- Holds one foot of a wire landing skid under a quadcopter's lower plate.
- Datum: x outward from the craft's centre along the foot, y across, z = 0 at the plate's underside.
- Foot: 4 mm steel rod, axis at z = -2.8, ending at x = 120. The skid's leg drops from it at x = 85. The skid's other foot lies at right angles to this one, in a clamp of its own.
- A silicone tube, 6 mm outside, covers the rod from x = 92 to 112.
- Plate: 2.5 mm thick, with M3 nuts at (102, ±8) and 3.4 mm holes at (95, -8) and (109, 8).
- Hard landing: 165 N upward on the leg.
- The rod mustn't rock or turn in use.
- Mud and water; 4,800 a year.

Rubber alone would let the leg rock, so the clamp grips the foot in two ways. A saddle squeezes the silicone tube to 5.6 mm, a fifth off its wall, and a bare 4.1 mm eye, 4 mm long, holds the rod's tip. Neither is sure to stop a round rod from turning: the skid's other foot does that, since it lies at right angles in its own clamp.

On landing the tip levers down on the eye. With the rod pivoting at the sleeve's middle, that is 165 × 17/16 = 175 N, or 11 MPa of bearing pressure. Glass-filled PA6 takes this, and moulding forms saddle, eye and flange together.

The flange is 3 mm thick and seats solid on the plate, so its two M3 screws don't depend on the rubber. Two 3.2 mm pegs locate it. Walls round the saddle are at least 1.8 mm. The open end leans 5°, because the two halves of the mould shut on each other there.

The model, in build123d:

```python
"""Skid clamp. A saddle with its own two screws and pegs. It seats solid on the lower plate (z = 0), squeezes the sleeve on the skid's foot, and holds the foot's tip in an eye."""

from build123d import *

M3_CLEAR = 3.4
SPIGOT_L = 2
ROD_D = 4
FOOT_END = 120  # x of the foot's tip
FOOT_SLEEVE_L = 20
FOOT_SEAT = 5.6
FOOT_SLEEVE_END, TOE_L, TOE_HOLE = 112, 4, ROD_D + 0.1  # the foot's tip sits in a bare eye of the clamp, so that the leg can't rock
CLAMP_T, CLAMP_W, CLAMP_WALL, CLAMP_AT, CLAMP_PEG = 3, 22, 1.8, 102, 3.2
CLAMP_MOUTH, CLAMP_LEAN = FOOT_SLEEVE_END - FOOT_SLEEVE_L, 5  # the saddle's open end leans, since the mould's halves shut on each other there
CLAMP_SCREWS, CLAMP_PEGS = [(CLAMP_AT, side * 8) for side in (-1, 1)], [(CLAMP_AT + side * 7, side * 8) for side in (-1, 1)]
ON_BASE = (Align.CENTER, Align.CENTER, Align.MIN)


def clamp_mouth():
    """The open end of a skid clamp, facing out of it."""
    return Plane((CLAMP_MOUTH, 0, 0), z_dir=Vector(-1, 0, 0).rotate(Axis.Y, -CLAMP_LEAN))


start, depth = CLAMP_MOUTH - 1, FOOT_SEAT + CLAMP_WALL
with BuildPart() as clamp:
    with BuildSketch():
        with Locations((start, 0)):
            Rectangle(FOOT_END - start, FOOT_SEAT + 2 * CLAMP_WALL + 0.4, align=(Align.MIN, Align.CENTER))
    extrude(amount=-depth, taper=1)
    fillet(clamp.edges().group_by(Axis.Z)[0].filter_by(Axis.X), 3)
    split(bisect_by=clamp_mouth(), keep=Keep.BOTTOM)
    with BuildSketch():
        with Locations((CLAMP_AT, 0)):
            RectangleRounded(FOOT_SLEEVE_L - 1, CLAMP_W, 2.5)
    extrude(amount=-CLAMP_T, taper=1)
    with BuildSketch(Plane.YZ.offset(FOOT_END - TOE_L)):
        with Locations((0, -FOOT_SEAT / 2)):
            Circle(FOOT_SEAT / 2)
            Trapezoid(FOOT_SEAT, FOOT_SEAT / 2, 92, align=(Align.CENTER, Align.MIN))
    extrude(amount=start - FOOT_END, mode=Mode.SUBTRACT)
    with Locations((FOOT_END, 0, -FOOT_SEAT / 2)):
        Cylinder(TOE_HOLE / 2, 3 * TOE_L, rotation=(0, 90, 0), mode=Mode.SUBTRACT)
    with Locations(*CLAMP_SCREWS):
        Hole(M3_CLEAR / 2)
    with Locations(*CLAMP_PEGS):
        Cylinder(CLAMP_PEG / 2, SPIGOT_L, align=ON_BASE)
    chamfer(clamp.edges().group_by(Axis.Z)[-1], 0.5)

result = clamp.part
```
